Two sheet-steel doors close the front of a machine cabinet. A horizontal member above them and one below tie the front posts together and carry the hinge pins.

- Posts: 40 x 40 x 2 mm steel tubes, 820 mm apart between their inner faces. The member is welded between them, flush with their front.
- Hinge pins: shoulder screws with an M5 thread, 9.5 mm long. Their axes are upright, 395 mm either side of the member's middle and 8 mm behind its front face.
- The doors leave a gap of only 2 mm to the member, which also takes washers at the pins.
- Each door weighs about 2 kg, with its centre of mass some 190 mm from the pins, which are 433 mm apart.
- The pins are fitted after welding, when the member's inside cannot be reached.
- Upper and lower member should be the same piece. Quantity: 400 a year.

Square tube of 40 x 40 x 2 mm in S235 matches the posts, so the welds are plain butt joints and the faces line up. It is sawn to 820 mm, drilled, and powder coated with the frame.

The hinge load is small: 20 N x 190/433 is about 9 N sideways on a pin. The thread is the real question. A 2 mm wall gives M5 only two and a half turns, and no nut can be held inside a closed tube. So each pin gets a blind rivet nut in a 7.1 mm hole.

- The hole is countersunk to 8.5 mm, so the nut's head lies flush and the 2 mm gap stays free for the washers.
- At 8 mm behind the front face, the countersink still lies on the flat, 0.75 mm inside the tube's 3 mm corner radius.
- The two holes lie symmetrically about the middle, so the same rail, turned over, serves above the doors.

CAD program (CadQuery, mm):

```python
"""Door rail."""

import cadquery as cq

RIVET_NUT = {4: (6.1, 7.5, 11), 5: (7.1, 8.5, 12), 6: (9.1, 10.6, 15)}  # countersunk blind rivet nuts: hole, head, length
WIDTH = 900  # the depth is the same
TUBE, TUBE_WALL, TUBE_R = 40, 2, 3
POST_AT, SPAN = (WIDTH - TUBE) / 2, WIDTH - 2 * TUBE
DOOR_W = 405
DOOR_GAP = 2
PIVOT_IN, PIVOT_DEPTH = 12, 8  # from the door's side and from its face
PIVOT_X = DOOR_GAP + DOOR_W - PIVOT_IN
PIVOT_Y = PIVOT_DEPTH - WIDTH / 2


def rivet_holes(body, plane, points, size):
    """Through a tube's wall, countersunk for rivet nuts."""
    hole, head, _ = RIVET_NUT[size]
    return body.copyWorkplane(cq.Workplane(plane)).pushPoints(points).cskHole(hole, head, 90, depth=TUBE_WALL)


def make_frame_rail():
    inside = TUBE - 2 * TUBE_WALL
    bore = cq.Workplane().box(SPAN, inside, inside).edges("|X").fillet(TUBE_R - TUBE_WALL)
    return cq.Workplane().box(SPAN, TUBE, TUBE).edges("|X").fillet(TUBE_R).cut(bore)


top = cq.Plane(origin=(0, 0, TUBE / 2), xDir=(1, 0, 0), normal=(0, 0, 1))
pivots = [(x, PIVOT_Y + POST_AT) for x in (-PIVOT_X, PIVOT_X)]

result = rivet_holes(make_frame_rail(), top, pivots, 5)
```
